Half of a cutting carriage's split body, away from the torch. From the axle, mm: u along the motor, rising 30°; v square to it.

- Gear case: flange at u 63, M4 at v −26.5 and 59, 22 from the split.
- Motor: 50 across, at v 16, to u 194; brushes serviced at u 181.
- Control plate: 82 across, at u 174, v −64, M3 on radius 36.5.
- Speed board, on mains, behind that plate: an insulating tube round it, 70 across and 25 long, stands on the drum's inner lip and screens it from any slots.
- Trigger: 4 thick, on 3 mm pins at (224, 6) and (230, −24).
- Mains socket: 20, flats 18.6, at u 92, v 68.
- Toggle M6 and castor socket 14, upright, 233 and 294 behind the axle, 128 and 6 above.
- Gas block's bracket: v 53.5, M5 at u 148 and 184, 6.5 from the split.
- Counterweight: 1.45 kg, M8 at (112, −30), centred 75 outside a face 14.5 from the split.
- Other half screws on; hand grips the rear.
- Warm motor, dust. 1,500 yearly.

Barrel, drum, keel and grip flow into one another and carry more than a dozen fixings. That suits a die casting in A380 at this volume: 3 mm walls, 2.5 mm in the grip, and draft away from the split. The drum's rim at v −64 is up to 41.5 mm deep, and would drag in the die if it were cast square to the split. So it is cast with 1 mm of stock at the split and 1° of draft, and milled off flat at v −64. The draft takes 41.5 x tan 1° = 0.72 mm, which leaves the cutter 0.28 mm at the far end.

The flange and the bracket's seat are milled too, since the gear case and gas block need true faces. Bosses for the other half are tapped M4, 8.5 mm deep.

The counterweight hangs 75 mm out, which makes 1.45 x 9.81 x 0.075 = 1.07 N m. I run a solid lug through the keel and tap its full 14.5 mm for the M8. Prying over a 16 mm seat adds only about 130 N to the screw.

A rib follows the motor's curve toward its rear, 0.3 mm clear of it. Cast ribs fence the trigger off from the wires. Slots about 4 mm wide over the motor let heat out. Those round the drum, 4 to 5 mm wide, pass little air, since the speed board's tube stands 2 mm behind them and nearly meets the drum's shoulder.

The model, in CadQuery:

```python
"""Far half. x is u, y is v, and z, also called w, runs from the split toward the torch. The half is drawn on the torch's side, and mirrored at the end."""

import math
import cadquery as cq

SLOPE = 30
RAIL_T = 4
TREAD_D = 62
AXLE_Z = RAIL_T + TREAD_D / 2
PITCH = {2.5: 0.45, 3: 0.5, 4: 0.7, 5: 0.8, 6: 1, 8: 1.25}  # ISO coarse threads
CLEAR = {3: 3.4, 4: 4.5, 5: 5.5, 6: 6.6, 8: 9}
TIGHT = -0.02  # stock reamers under size, for m6 dowels


def sin(angle):
    return math.sin(math.radians(angle))


def cos(angle):
    return math.cos(math.radians(angle))


def tan(angle):
    return math.tan(math.radians(angle))


X, Y, Z = cq.Vector(1, 0, 0), cq.Vector(0, 1, 0), cq.Vector(0, 0, 1)


def uv(x, z, *corner):
    """Turns a point x behind the axle and z above the rail's underside, which is 35 below the axle, into u and v."""
    h = z - AXLE_Z
    return (x * cos(SLOPE) + h * sin(SLOPE), h * cos(SLOPE) - x * sin(SLOPE), *corner)


def anticlockwise(corners):
    area = sum(a[0] * b[1] - a[1] * b[0] for a, b in zip(corners, corners[1:] + corners[:1]))
    return corners if area > 0 else corners[::-1]


def inset(corners, wall):
    """The same corners, one wall further in."""
    corners, moved = anticlockwise(corners), []
    for before, c, after in zip(corners[-1:] + corners[:-1], corners, corners[1:] + corners[:1]):
        x, y, r = (*c, 0)[:3]
        a = cq.Vector(x - before[0], y - before[1]).normalized()
        b = cq.Vector(after[0] - x, after[1] - y).normalized()
        shift = Z.cross(a + b) * (wall / (1 + a.dot(b)))
        moved.append((x + shift.x, y + shift.y, r and r - math.copysign(wall, a.cross(b).z)))
    return moved


def outline(corners, offset=0, plane="XY"):
    """A closed wire through corners (x, y), or (x, y, radius) where they are rounded."""
    corners = anticlockwise(corners)
    points, spans = [cq.Vector(c[0], c[1]) for c in corners], []
    for k, (p, c) in enumerate(zip(points, corners)):
        if len(c) < 3 or not c[2]:
            spans.append((p, None, p))
            continue
        a, b = (points[k - 1] - p).normalized(), (points[(k + 1) % len(points)] - p).normalized()
        half = math.degrees(a.getAngle(b)) / 2
        spans.append((p + a * (c[2] / tan(half)), p + (a + b).normalized() * (c[2] * (1 / sin(half) - 1)), p + b * (c[2] / tan(half))))
    at = spans[0][0]
    path = cq.Workplane(plane).workplane(offset=offset).moveTo(at.x, at.y)
    for start, middle, end in spans:
        if (start - at).Length > 1e-6:
            path = path.lineTo(start.x, start.y)
        if middle is not None:
            path = path.threePointArc(middle, end)
        at = end
    return path.close()


def rect(x0, x1, y0, y1, r=0):
    return [(x0, y0, r), (x1, y0, r), (x1, y1, r), (x0, y1, r)]


def rod(point, axis, d, depth, d_end=None):
    """A round or tapered plug from point along axis."""
    point, axis = cq.Vector(point), cq.Vector(axis)
    if d_end:
        return cq.Workplane(obj=cq.Solid.makeCone(d / 2, d_end / 2, depth, point, axis))
    return cq.Workplane(obj=cq.Solid.makeCylinder(d / 2, depth, point, axis))


def hole(point, axis, d, depth, tap=0, through=False):
    """The cutter for a hole. d is the finished size; tap is the thread's depth, under which the core drill goes on to depth. Blind ones end in the drill's point."""
    r = d / 2
    core = round(d - PITCH[d] + 0.01, 1) / 2 if tap and not through else r
    wall = [(r, tap), (core, tap)] if core < r else []
    section = [(0, -0.4), (r, -0.4), *wall, (core, depth), (0, depth + (0 if through else core / tan(59)))]
    side = Y if axis.x else X
    return cq.Workplane(cq.Plane(point, side, side.cross(axis))).polyline(section).close().revolve(360, (0, 0), (0, 1))


def tapped(point, axis, d, depth, through=False):
    return hole(point, axis, d, depth if through else depth + 3 * PITCH[d], depth, through)


def drafted(corners, w0, w1, edge=0, draft=1.0):
    """A die-cast block on its outline at w0, drawn in toward w1, where its edge is rounded."""
    end = inset(corners, abs(w1 - w0) * tan(draft))
    block = cq.Workplane(obj=cq.Solid.makeLoft([outline(corners, w0).val(), outline(end, w1).val()], True))
    return block.faces(">Z").edges().fillet(edge) if edge else block


def boss(u, v, d, w0, w1, draft=1.5):
    """A die-cast boss or core pin: d across at its free end w0, wider at its root w1."""
    return rod((u, v, w0), (0, 0, w1 - w0), d, abs(w1 - w0), d + 2 * abs(w1 - w0) * tan(draft))


def together(pieces):
    """All the pieces on one stack."""
    return cq.Workplane().newObject([piece.val() for piece in pieces])


MOTOR_V = 16
FLANGE_U, FLANGE_LOW, FLANGE_HIGH, FLANGE_W = 63, -33, 66, 32
FLANGE_SCREWS = [(v, w) for v in (-26.5, 59) for w in (-22, 22)]
WALL, GRIP_WALL = 3, 2.5
BODY_W, GRIP_W, KEEL_W = 31, 13.5, 14.5
BODY_FLANGE_U = 69
SPINE_V = 53
BARREL = [(66, -22, 58, BODY_W, 24, 5), (130, -22, 58, BODY_W, 24, 5), (148, -22, 47, BODY_W, 13, 5), (154, -22, 47, BODY_W, 13, 5), (172, -33, 47, BODY_W, 13, 5),
          (199, -33, 47, BODY_W, 13, 5), (208, -33, 46.5, 27, 12, 5), (216, -33, 45, 17.5, 9, 5), (220, -33, 43, 11.5, 6, 5)]
GRIP_TOP_Z, GRIP_FOOT_Z = 163, 41
GRIP = [(124, -12, 6), (205, -36, 20), uv(226, 117, 9), uv(241, 107, 20), uv(283, 57, 12), uv(283, GRIP_FOOT_Z, 5.5), uv(313, GRIP_FOOT_Z, 6), uv(319, 61, 14), uv(303, 91, 55),
        uv(260, 121, 40), uv(249, 149, 9), uv(254, GRIP_TOP_Z, 5.2), uv(207, GRIP_TOP_Z, 16), (217, SPINE_V, 8), (124, SPINE_V, 6)]
KEEL_Z = 40
KEEL = [(66, -10, 4), (66, -31, 4), uv(84, KEEL_Z, 10), uv(139, KEEL_Z, 5), (123, -10, 4)]
DRUM_U, DRUM_R, DRUM_V = 174, 40, -64
DRUM_MOUTH_R, DRUM_SCREW_R = 33, 36.5
DRUM_STOCK, DRUM_DRAFT = 1, 1  # on the rim as cast: mm at the split, and degrees
DRUM_SLOTS_V, DRUM_SLOTS_U, DRUM_SLOT_H = (-37.5, -45, -52.5), ((151, 171), (181, 206)), 4
DRUM_SCREWS = (45, 135, 225, 315)
VENTS_U, VENT_W, VENT_V = (108.5, 115.5, 122.5), 3.2, (5, 49)
BRUSH_U, BRUSH_HOLE = 181, 13
SOCKET_U, SOCKET_V = 92, 68
SOCKET_D, SOCKET_FLATS = 20, 18.6  # the flats key the mains socket between the halves
TOGGLE_X = 233
CASTOR_X, CASTOR_RIB_Z = 294, 55
TRIGGER_AT, TRIGGER_STOP, TRIGGER_T = (224, 6), (230, -24), 4
TRIGGER_GAP = [(217.5, -30), (217.5, -62), (245, -102), (258, -102), (251, -66), (246, -30)]
FENCES = [[(216, -8), (216, 15, 8), (230, 15, 7), (236, 4.5), (234.2, 3.5), (228.8, 13, 5), (218, 13, 6), (218, -8)],
          [(235.3, -0.6), (237.2, 0), (243, -19), (249, -34), (247.1, -34.8), (241.1, -19.6)]]
KEEL_SCREWS = [uv(114, 49), uv(129, 50)]
GRIP_SCREWS = [uv(203, 155), (250.5, -37), uv(284, 69), uv(308, 63)]
BODY_DOWEL = (90, -32)
WEIGHT_AT, WEIGHT_BOSS_D = (112, -30), 16
BRACKET_U, BRACKET_SEAT = (141, 190), SPINE_V + 0.5  # a milled pad on the far half, so that the near one comes off under the gas block
BRACKET_SCREWS, BRACKET_SCREW_W = (148, 184), 6.5
SHOULDER_RIBS_U, SHOULDER_RIB_V = (156, 161.5, 167), (-32, -23.5)
GRIP_BEAD = [(241.5, -30), (243.3, -33), (266.8, -19.5), (265, -16.5)]
CHEQUER_AT, CHEQUER_ANGLE, CHEQUER_PITCH, CHEQUERS = uv(277, 87), -49 - SLOPE, 3.4, (18, 5)


def barrel(wall=0):
    """Half of the barrel, lofted through its rows; with a wall, the room inside it."""
    rates = [[(q - p) / (b[0] - a[0]) for p, q in zip(a, b)] for a, b in zip(BARREL, BARREL[1:])]
    slopes = [rates[0], *([2 * p * q / (p + q) if p * q > 0 else 0 for p, q in zip(a, b)] for a, b in zip(rates, rates[1:])), rates[-1]]
    first, last, count, wires = BARREL[0][0] - 3 * wall, BARREL[-1][0] - 1.5 * wall, 36, []
    for i in range(count):
        u = first + (last - first) * i / (count - 1)
        k = max([j for j in range(len(BARREL) - 1) if BARREL[j][0] <= u] or [0])
        h = BARREL[k + 1][0] - BARREL[k][0]
        t = max(u - BARREL[k][0], 0) / h
        rows = list(zip(BARREL[k], BARREL[k + 1], slopes[k], slopes[k + 1]))
        _, low, high, w, above, below = [(1 + 2 * t) * (1 - t) ** 2 * a + t * (1 - t) ** 2 * h * p + t * t * (3 - 2 * t) * b + t * t * (t - 1) * h * q for a, b, p, q in rows]
        _, d_low, d_high, d_w, _, _ = [6 * t * (1 - t) * (b - a) / h + (1 - t) * (1 - 3 * t) * p + t * (3 * t - 2) * q for a, b, p, q in rows]
        low, high, w = low + wall * math.hypot(1, d_low), high - wall * math.hypot(1, d_high), w - wall * math.hypot(1, d_w)
        foot, lean = -1 if wall else 0, w * tan(1.8)
        wires.append(outline([(low, foot), (high, foot), (high - lean, w, above - wall), (low + lean, w, below - wall)], u, "YZ").val())
    return cq.Workplane(obj=cq.Solid.makeLoft(wires))


def half_round(section):
    """Half of a solid of revolution about the drum's axis in the parting plane; section is (radius, along the axis)."""
    return outline(section).revolve(180, (0, 0), (0, -1)).translate((DRUM_U, 0, 0))


UPRIGHT = (sin(SLOPE), cos(SLOPE), 0)  # straight up from the rail, in u and v


def body_forms():
    """Skin, room, what stands in the room and what is sunk from outside, for a half that lies on w = 0."""
    flange = drafted(rect(FLANGE_U - 1, BODY_FLANGE_U + 0.3, FLANGE_LOW, FLANGE_HIGH), 0, FLANGE_W, draft=0.7)
    flange = flange.faces(">Z").edges("|X").fillet(6)
    drum = half_round([(0, -19), (26, -20), (DRUM_R, -34, 7), (DRUM_R, DRUM_V + 6), (DRUM_R + 1.5, DRUM_V + 4.5), (DRUM_R + 1.5, DRUM_V - 2), (0, DRUM_V - 2)])
    # the rim's stock slopes away from the split
    drum = drum.cut(drafted(rect(DRUM_U - 45, DRUM_U + 45, DRUM_V - 5, DRUM_V - DRUM_STOCK + (DRUM_R + 2) * tan(DRUM_DRAFT)), DRUM_R + 2, -1, draft=DRUM_DRAFT))
    pad = rect(SOCKET_U - 18, SOCKET_U + 18, 40, SOCKET_V, 6)
    skin = [barrel(), flange, drum, drafted(GRIP, 0, GRIP_W, 4.5, 2), drafted(KEEL, 0, KEEL_W, 2.5, 2), drafted(pad, 0, 17, 4.5, 1.2), boss(BRUSH_U, MOTOR_V, 18, BODY_W + 1.2, BODY_W - 1, 20)]
    skin += [drafted(rect(u - 1.6, u + 1.6, *SHOULDER_RIB_V, 1.2), 18, BODY_W + 1, draft=2) for u in SHOULDER_RIBS_U]
    skin.append(drafted(GRIP_BEAD, GRIP_W - 0.2, GRIP_W + 0.9, draft=40))
    skin.append(drafted(rect(*BRACKET_U, SPINE_V - 7, BRACKET_SEAT + 0.7), 0, GRIP_W - 0.5, draft=1.5))

    drum_room = half_round([(0, -16), (19, -17), (DRUM_R - WALL, -35.3, 4), (DRUM_R - WALL, DRUM_V + 6), (DRUM_MOUTH_R, DRUM_V + 4.5), (DRUM_MOUTH_R, DRUM_V - 3), (0, DRUM_V - 5)])
    socket = (
        cq.Workplane("XZ", origin=(SOCKET_U, SOCKET_V + 2, 0))
        .circle((SOCKET_D + 0.2) / 2)
        .extrude(6)
        .intersect(cq.Workplane(origin=(SOCKET_U, SOCKET_V, 0)).box(SOCKET_D + 2, 20, SOCKET_FLATS + 0.2))
    )
    room = [barrel(WALL), drum_room, drafted(inset(GRIP, GRIP_WALL), -1, GRIP_W - GRIP_WALL, 2, 2), drafted(inset(KEEL, WALL), -1, KEEL_W - WALL, 0, 2), drafted(inset(pad, GRIP_WALL), -1, 14.5, 2, 1.2),
            socket,
            rod((*uv(TOGGLE_X, GRIP_TOP_Z - 4), 0), UPRIGHT, 6.2, 6), rod((*uv(CASTOR_X, GRIP_FOOT_Z - 2), 0), UPRIGHT, 14.1, 6),
            drafted(TRIGGER_GAP, -1, TRIGGER_T / 2 + 0.5, draft=3).cut(drum)]

    reach = (KEEL_W - 1, GRIP_W - 1)
    inside = [boss(*p, 8.4, 0, reach[p in GRIP_SCREWS]).cut(boss(*p, 2.6, 9, -1, 1.2)) for p in KEEL_SCREWS + GRIP_SCREWS]
    inside += [boss(*BODY_DOWEL, 7, 0, reach[0]), *[boss(*p, 6.5, TRIGGER_T / 2 + 0.2, reach[1]) for p in (TRIGGER_AT, TRIGGER_STOP)]]
    rib = [uv(284.5, CASTOR_RIB_Z), uv(303.5, CASTOR_RIB_Z), uv(303.5, CASTOR_RIB_Z + 3), uv(284.5, CASTOR_RIB_Z + 3)]
    inside += [drafted(rib, reach[1], 0, draft=1.5).cut(rod((*uv(CASTOR_X, CASTOR_RIB_Z - 1), 0), UPRIGHT, 14.1, 5)),
               drafted(rect(158, 161, 2, 30), BODY_W - 1, 20, draft=1.5).cut(rod((150, MOTOR_V, 0), X, 50.6, 20))]  # castor rib and motor saddle
    inside += [drafted(fence, reach[1], 0, draft=1.5).cut(boss(*GRIP_SCREWS[0], 6, 15, -1)) for fence in FENCES]
    inside += [drafted(rect(u - 5, u + 5, SPINE_V - 9, SPINE_V - 1, 2), reach[1], 0, draft=1.5) for u in BRACKET_SCREWS]
    r = WEIGHT_BOSS_D / 2 + 0.4
    lug = drafted([(-r, -r, r - 1), (r + 0.6, -r), (r + 0.6, r), (-r, r, r - 1)], reach[0], 0, draft=1.5).translate((*WEIGHT_AT, 0))
    inside.append(lug.cut(boss(*WEIGHT_AT, 5.6, KEEL_W - 2, -1)))

    sunk = [boss(BRUSH_U, MOTOR_V, BRUSH_HOLE, BODY_W - WALL - 1, BODY_W + 2, 3)]
    sunk += [drafted(rect(u - VENT_W / 2 - 0.5, u + VENT_W / 2 + 0.5, *VENT_V, 1.5), BODY_W + 1, 15, draft=2) for u in VENTS_U]
    sunk += [drafted(rect(*span, v - DRUM_SLOT_H / 2 - 0.5, v + DRUM_SLOT_H / 2 + 0.5, 1.5), DRUM_R + 2, 12, draft=1.5) for v in DRUM_SLOTS_V for span in DRUM_SLOTS_U]
    length, width = [(n * CHEQUER_PITCH + 1.2) / 2 for n in CHEQUERS]
    stud = drafted(rect(-1.4, 1.4, -1.4, 1.4), GRIP_W - 0.7, GRIP_W - 0.1, draft=35).val()
    studs = cq.Workplane().rarray(CHEQUER_PITCH, CHEQUER_PITCH, *CHEQUERS).eachpoint(lambda loc: stud.moved(loc))
    chequer = drafted(rect(-length, length, -width, width), GRIP_W + 0.2, GRIP_W - 0.6, draft=15).cut(studs)
    sunk.append(chequer.rotate((0, 0, 0), (0, 0, 1), CHEQUER_ANGLE).translate((*CHEQUER_AT, 0)))
    return together(skin).combine(), together(room).combine(), together(inside), together(sunk)


def body_holes():
    """The holes of a half that lies on w = 0: those from the parting face, and those from outside."""
    fit = 3 + TIGHT
    pins = [hole((*BODY_DOWEL, 0), Z, fit, 8.5), *[hole((*p, TRIGGER_T / 2 + 0.2), Z, fit, 7.5) for p in (TRIGGER_AT, TRIGGER_STOP)]]
    screws = [tapped((*p, 0), Z, 4, 8.5) for p in KEEL_SCREWS + GRIP_SCREWS]
    screws.append(tapped((*WEIGHT_AT, 0), Z, 8, KEEL_W, through=True))
    others = [hole((FLANGE_U, v, w), X, CLEAR[4], 6.5, through=True) for v, w in FLANGE_SCREWS if w > 0]
    others += [tapped((DRUM_U + DRUM_SCREW_R * cos(a), DRUM_V, DRUM_SCREW_R * sin(a)), Y, 3, 5) for a in DRUM_SCREWS[:2]]
    others += [tapped((u, BRACKET_SEAT, BRACKET_SCREW_W), Y * -1, 5, 10, through=True) for u in BRACKET_SCREWS]
    return together(pins + screws + others)


def body_half():
    skin, room, inside, sunk = body_forms()
    return (
        skin
        .cut(room.cut(inside))
        .cut(sunk)
        # the flange, the drum's rim and the bracket's pad are machined
        .cut(outline(rect(FLANGE_U - 5, FLANGE_U, -40, 70), -1).extrude(40))
        .cut(outline(rect(DRUM_U - DRUM_R - 2, DRUM_U + DRUM_R + 2, DRUM_V - 3, DRUM_V), -1).extrude(DRUM_R + 4))
        .cut(outline(rect(BRACKET_U[0] - 1, BRACKET_U[1] + 1, BRACKET_SEAT, BRACKET_SEAT + 2), -1).extrude(GRIP_W + 1))
        .cut(body_holes())
    )


result = body_half().mirror("XY")
```
